Behind a starting block's tilting footplate sits a carrier that holds its locking rod and the rod's spring.

Datum: hinge axis, footplate at its lowest; angles above horizontal, rearward.
- The footplate's back, 114 mm wide, starts 1 mm above the axis: 16 mm straight at 30°, a hollow of 105 mm radius to 58°, 36 mm straight, a crown of 95 mm radius to 45°, 42 mm straight.
- The 8 mm rod sits 128 mm from the axis at 8°. It must slide 13 mm outward and stop there.
- Clips on the rod allow 106 mm over the carrier's sides.
- The spring's seat is a plane 134.5 mm from the axis, its normal at 43°. Three M3 screws, 16 mm apart, lie 12 mm down the plane from that normal.
- Fingers reach the rod from behind.
- The rod pushes up with 1.6 kN, square to its radius.
- Quantity 4,000 a year; rain.

Two webs for the rod and a bridge for the spring make a channel, folded from one laser-cut blank of 3 mm S235. It is tapped M3, welded to the footplate and then chromed.

The webs' front edges follow the footplate's back from 46 to 131 mm up it, which gives each web about 85 mm of weld. At 106 mm wide, the carrier leaves 4 mm of plate outside each web for the bead.

Each web has a slot 8.4 mm wide that points at the hinge, so the rod's load acts square to it: 0.8 kN a web. Over 3 x 8 mm that is 33 MPa of bearing pressure. The slot lets the rod's centre run from 127 to 141 mm. The inner end is 1 mm past the seated rod, so the rod is not held off its seat, and the outer end stops the pull. A nose of 13 mm radius surrounds it.

The bridge is only 24 mm long, which keeps the rod open to the fingers.

The part in OpenSCAD (millimetres):

```openscad
// Carrier.

$fn = 96;

SHEET = 3;
FOLD = 2 * SHEET;
LOCK_R = 128;
ROD_ANGLE = 8;
BARREL_D = 12;
FOOT_T = 5;
TOE_ANGLE = 30;
TOE_L = 16;
HOLLOW_R = 100;
HOLLOW_A = 28;
MIDDLE_L = 36;
CROWN_R = 100;
CROWN_A = 13;
CARRIER_W = 106;
NOSE_R = 13;
BRIDGE_TILT = 47;
WEB_START = 46;
WEB_END_W = 7;
THROAT_R = 106;
BRIDGE_X = 2;
BRIDGE_L = 24;
ROD_D = 8;
PULL = 13;
SLOT_PLAY = 0.4;
OVERRUN = 1;
BRIDGE_R = (LOCK_R + PULL) * sin(BRIDGE_TILT + ROD_ANGLE) + NOSE_R + FOLD;
LEAF_SCREWS = [for (y = [-16, 0, 16]) [BRIDGE_X + 10, y]];
LEAF_SCREW_D = 3;
ARC_STEPS = 32;
EPS = 0.01;

// The point r along a ray from `start` and `side` to its left.
function polar(r, angle, side = 0, start = [0, 0]) =
    start + [r * cos(angle) - side * sin(angle), r * sin(angle) + side * cos(angle)];

// Points `side` to the left of `centre`, as the ray turns from angle a to b.
function arc(a, b, side, centre) =
    [for (i = [0 : ARC_STEPS]) polar(0, a + (b - a) * i / ARC_STEPS, side, centre)];

// A rectangle on the X axis, its top corners rounded.
module rounded_top(width, height, r) {
    hull() {
        translate([-width / 2, 0])
            square([width, height - r]);
        for (x = [-1, 1] * (width / 2 - r))
            translate([x, height - r])
                circle(r);
    }
}

// A folded channel along X, its back on top.
module channel(width, height, thickness) {
    rotate([90, 0, 90])
        linear_extrude(2 * LOCK_R, center = true)
            difference() {
                rounded_top(width, height, 2 * thickness);
                translate([0, -EPS])
                    rounded_top(width - 2 * thickness, height - thickness + EPS, thickness);
            }
}

// Side view of the carrier, extruded: its front edge lies on the footplate's back.
module web() {
    // the footplate's back
    hollow_r = HOLLOW_R + FOOT_T;
    crown_r = CROWN_R - FOOT_T;
    middle_angle = TOE_ANGLE + HOLLOW_A;
    top_angle = middle_angle - CROWN_A;
    start_angle = TOE_ANGLE + (WEB_START - TOE_L) / hollow_r * 180 / PI;
    hollow = polar(TOE_L, TOE_ANGLE, BARREL_D / 2 - FOOT_T + hollow_r);  // centre
    crown = polar(MIDDLE_L, middle_angle, -hollow_r - crown_r, hollow);  // centre
    crown_end = polar(0, top_angle, crown_r, crown);

    // the top runs up to the bridge's fold
    edge = BRIDGE_R - FOLD;
    rise = edge - crown_end[0] * sin(BRIDGE_TILT) - crown_end[1] * cos(BRIDGE_TILT);
    top_l = rise / sin(top_angle + BRIDGE_TILT);

    nose = polar(LOCK_R + PULL, ROD_ANGLE);

    rotate([90, 0, 0])
        linear_extrude(2 * CARRIER_W, center = true)
            difference() {
                polygon(concat(
                    arc(start_angle, middle_angle, -hollow_r, hollow),
                    arc(middle_angle, top_angle, crown_r, crown),
                    [
                        polar(top_l, top_angle, 0, crown_end),
                        // bridge
                        polar(BRIDGE_X, -BRIDGE_TILT, edge),
                        polar(BRIDGE_X, -BRIDGE_TILT, BRIDGE_R + EPS),
                        polar(BRIDGE_X + BRIDGE_L, -BRIDGE_TILT, BRIDGE_R + EPS),
                        polar(BRIDGE_X + BRIDGE_L, -BRIDGE_TILT, edge)
                    ],
                    // nose, chin, throat and foot
                    arc(-BRIDGE_TILT, ROD_ANGLE - 180, NOSE_R, nose),
                    [
                        polar(THROAT_R, ROD_ANGLE, -NOSE_R),
                        polar(0, start_angle, -hollow_r - WEB_END_W, hollow)
                    ]
                ));
                // rod slot
                hull()
                    for (r = [LOCK_R - OVERRUN, LOCK_R + PULL])
                        translate(polar(r, ROD_ANGLE))
                            circle(d = ROD_D + SLOT_PLAY);
            }
}

module carrier() {
    intersection() {
        rotate([0, BRIDGE_TILT, 0])
            difference() {
                channel(CARRIER_W, BRIDGE_R, SHEET);
                for (p = LEAF_SCREWS)
                    translate([p[0], p[1], BRIDGE_R - SHEET - EPS])
                        cylinder(d = LEAF_SCREW_D, h = SHEET + 2 * EPS);  // M3
            }
        web();
    }
}

carrier();
```
